Where a robot's side cover meets its rear panel, the cover's top corner stands free and needs holding. Both are 3 mm ABS, flush outside, with a 0.6 mm joint between them. Design the piece behind the joint that ties them together. It belongs to the panel, and the cover must come off for service.

Datum: the axis of the screw through the cover, a 2.9 × 9.5 mm tapping screw driven from outside. The panel's edge is 10.6 mm from it. Behind the panel there is room up to 20 mm from the datum and 15 mm above and below; behind the cover, up to 8 mm past the screw. The walls are almost flat.

Someone tugging at the corner pulls the screw with 30 N. It is splashed now and then. Two per robot, 400 a year.

Since the panel is ABS, the tab is too, and the two bond well. It is a square of 24 × 24 mm, routed from 6 mm sheet, with a drilled 2.2 mm pilot hole. It must not be laser cut: ABS this thick melts and chars, and its fumes contain hydrogen cyanide.

The thickness comes from the screw: 9.5 mm less the cover's 3 mm leaves about 6 mm of thread, and the tab uses it all. No insert or nut is needed.

The hole is off centre, 5 mm from one edge. That puts 8.4 mm of the tab behind the panel for the glue, over its full 24 mm height. A 30 N pull at the screw acts about 15 mm from the middle of that bond and loads its edge with some 1.7 MPa. The corners are rounded to 2 mm.

The model, in build123d:

```python
"""Shell tab. Bonded behind the rear panel's edge; a shell's top corner is screwed to it."""

import math
from build123d import *

ADD = Mode.ADD
CUT = Mode.SUBTRACT
X, Y, Z = Vector(1, 0, 0), Vector(0, 1, 0), Vector(0, 0, 1)
FAR = 800


def spot(place, *point):
    """Where a piece's own point lies once the piece is placed."""
    return (place * Pos(*point)).position


def outline(*corners):
    """A sketch through corners (u, v) or (u, v, radius)."""
    points, turns, edges = [Vector(*c[:2]) for c in corners], [], []
    for k, (p, corner) in enumerate(zip(points, corners)):
        if len(corner) < 3 or not corner[2]:
            turns.append((p,))
            continue
        a, b = (points[k - 1] - p).normalized(), (points[(k + 1) % len(points)] - p).normalized()
        half, r = math.acos(a.dot(b)) / 2, corner[2]
        turns.append((p + a * r / math.tan(half), p + (a + b).normalized() * (r / math.sin(half) - r), p + b * r / math.tan(half)))
    for turn, following in zip(turns, turns[1:] + turns[:1]):
        if len(turn) == 3:
            edges.append(Edge.make_three_point_arc(*turn))
        if (turn[-1] - following[0]).length > 1e-6:
            edges.append(Edge.make_line(turn[-1], following[0]))
    return Face(Wire(edges))


def oblong(u0, u1, v0, v1, r=0, r1=None):
    """A rectangle with corners of radius r, or r1 at its far end."""
    r1 = r if r1 is None else r1
    return outline((u0, v0, r), (u1, v0, r1), (u1, v1, r1), (u0, v1, r))


def disc(d, about=(0, 0)):
    return Pos(*about) * Face(Wire.make_circle(d / 2))


def laid(sketch, axis, level):
    """The sketch square to an axis: its u, v are y, z for "X"; x, z for "Y"; x, y for "Z"."""
    return {"X": Plane.YZ.offset(level), "Y": Plane.XZ.offset(-level), "Z": Plane.XY.offset(level)}[axis] * sketch


def pad(sketch, axis, start, end, mode=ADD, place=Location()):
    """Extrudes a sketch along an axis from start to end."""
    way = spot(place, *{"X": X, "Y": Y, "Z": Z}[axis]) - place.position
    extrude(place * laid(sketch, axis, min(start, end)), abs(end - start), dir=way, mode=mode)


def rounds(d, centres, axis="Z", start=-FAR, end=FAR, mode=ADD, place=Location()):
    """A pattern of round bosses."""
    way = spot(place, *{"X": X, "Y": Y, "Z": Z}[axis]) - place.position
    extrude([place * laid(disc(d, c), axis, min(start, end)) for c in centres], abs(end - start), dir=way, mode=mode)


def holes(d, centres=((0, 0),), axis="Z", start=-FAR, end=FAR, place=Location()):
    """A pattern of holes; a tapped one is drawn at its major diameter."""
    rounds(d, centres, axis, start, end, CUT, place)


with BuildPart() as tab:
    pad(oblong(-5, 19, -12, 12, 2), "Z", 0, 6)
    holes(2.2)

result = tab.part
```
